Design the rigid insulating block inside a C13 mains connector. Origin: centre of the connector's face; x right, z up, depth to the rear.

1. Pins of 2 x 4 mm (4 upright) enter at x ±7, z -2 and at x 0, z 2.
2. Each spring contact is 3.4 mm wide and lies 5.1 to 20.4 mm deep. It reaches 4.1 mm to one side of its pin's centre (up for the outer two, down for the middle one) and 2.2 mm to the other.
3. A cap closes the rear at 22 mm. Its plugs, 4.4 x 7.15 mm at that plane, run 5.9 mm in and taper by 0.6°. There they reach 4.4 mm from the pin's centre to the contact's longer side, with corner radii of 2.15 mm, and 2.75 mm to the other, with radii of 1.45 mm.
4. The cap's four hooks are 1.6 mm wide and 1 mm thick, at x ±4.5 above and ±2.5 below. Their outer faces lie 4.95 mm from mid height; 0.4 mm barbs catch at 14 mm.
5. Soft PVC, at least 1 mm thick, is shot round the block at 20 MPa. Outside it measures 23 x 15.6 mm, with 4.6 mm chamfers above.
6. Live parts: self-extinguishing, 70 °C.
7. 500,000 a year.

PBT-GF30 V0 stays stiff at 70 °C and puts itself out. The block is injection moulded along the pin axis, with everything open to the front or the rear.

Its outline is 20.8 x 13.4 mm, which leaves about 1.1 mm for the PVC. Three pockets open to the rear with 0.6° of draft, the outer two upside down to suit their contacts. Slots of 2.4 x 4.4 mm give each pin 0.2 mm of play all round, and a small chamfer leads it in.

The outer pocket walls are the tight spot, at 1.17 mm. Corner radii of 2 and 1.3 mm arch them against the melt.

Each hook passes through a tunnel 1.8 mm wide from the rear. At 14 mm deep the tunnel meets an outside flute that runs to the front, and the step between them is the catch. So the catch needs no slide, and the flutes also key the PVC.

The part in CadQuery (millimetres):

```python
"""Housing."""

import cadquery as cq

CORE_DRAFT = 0.6
POLE_PITCH, EARTH_OFFSET = 14, 4
C13_POLES = {"Line": (POLE_PITCH / 2, -EARTH_OFFSET / 2), "Neutral": (-POLE_PITCH / 2, -EARTH_OFFSET / 2), "Earth": (0, EARTH_OFFSET / 2)}
NOSE_W = 23
NOSE_H = 15.6
SKIN = 1.1  # PVC over the housing; the face gets as much so that it fills
SLOT_W, SLOT_H, SLOT_LEAD = 2.4, 4.4, 0.2
HOUSING_END, HOUSING_CHAMFER, HOUSING_R = 22, 4, 1.9
POCKET_Y, POCKET_W, POCKET_LOW, POCKET_HIGH = 5, 4.1, -4.25, 2.6
POCKET_LOW_R, POCKET_HIGH_R = 2, 1.3  # the arched walls bear 20 MPa of melt
TUNNEL_W, TUNNEL_LOW, TUNNEL_HIGH, CATCH_Y = 1.8, 3.2, 5, 14  # the cap's hooks pass through and catch in the flutes ahead
FLUTE_W, FLUTE_R = 2, 0.4  # flutes even out the walls and key the PVC
HOOK_X = (4.5, 2.5)


def across(y):
    """The plane across an end at y: sketch x is x, sketch y is z, and it faces the front."""
    return cq.Workplane("XZ", origin=(0, y, 0))


def keyed(w, h, cut, r):
    """The coupler's outline: two chamfers above, two radii below."""
    side = [(w / 2, -h / 2), (w / 2, h / 2 - cut), (w / 2 - cut, h / 2)]
    points = side + [(-x, z) for x, z in side[::-1]]
    return (
        cq.Sketch()
        .polygon(points + points[:1])
        .vertices("not <Y")
        .fillet(r * 0.6)
        .reset()
        .vertices("<Y")
        .fillet(r)
        .reset()
    )


def sockets():
    """The contacts' places in a sketch across the end."""
    return [cq.Location((x, z, 0), (0, 0, 1), 180 if z < 0 else 0) for x, z in C13_POLES.values()]


def housing_outline():
    return keyed(NOSE_W - 2 * SKIN, NOSE_H - 2 * SKIN, HOUSING_CHAMFER, HOUSING_R)


def pockets(y):
    """The section of the three pockets, across the end at y."""
    pocket = (
        cq.Sketch()
        .push([(0, (POCKET_LOW + POCKET_HIGH) / 2)])
        .rect(POCKET_W, POCKET_HIGH - POCKET_LOW)
        .reset()
        .vertices("<Y")
        .fillet(POCKET_LOW_R)
        .reset()
        .vertices(">Y")
        .fillet(POCKET_HIGH_R)
        .reset()
    )
    return across(y).placeSketch(*[pocket.moved(at) for at in sockets()])


def at_hooks(y, width, low, high):
    """A rectangle at each hook, across the end at y; the lower two are upside down."""
    middle = (low + high) / 2
    places = [(side * x, z) for x, z in zip(HOOK_X, (middle, -middle)) for side in (1, -1)]
    rectangles = cq.Sketch().push(places).rect(width, high - low).reset().vertices().fillet(FLUTE_R).reset()
    return across(y).placeSketch(rectangles)


def housing_outside():
    block = across(HOUSING_END).placeSketch(housing_outline()).extrude(HOUSING_END - SKIN, taper=CORE_DRAFT)
    flutes = at_hooks(CATCH_Y, FLUTE_W, TUNNEL_LOW, NOSE_H).extrude(CATCH_Y, taper=-CORE_DRAFT)
    return block.cut(flutes)


housing = housing_outside()
housing = housing.cut(pockets(POCKET_Y).extrude(POCKET_Y - HOUSING_END, taper=-CORE_DRAFT))

# slots for the blades
slots = across(POCKET_Y).pushPoints(list(C13_POLES.values())).rect(SLOT_W, SLOT_H).extrude(POCKET_Y)
housing = housing.cut(slots)
slot_edges = [e for w in housing.faces("<Y").val().innerWires() for e in w.Edges()]
housing = housing.newObject(slot_edges).chamfer(SLOT_LEAD)

tunnels = at_hooks(CATCH_Y, TUNNEL_W, TUNNEL_LOW, TUNNEL_HIGH).extrude(CATCH_Y - HOUSING_END, taper=-CORE_DRAFT)
housing = housing.cut(tunnels)

result = housing
```
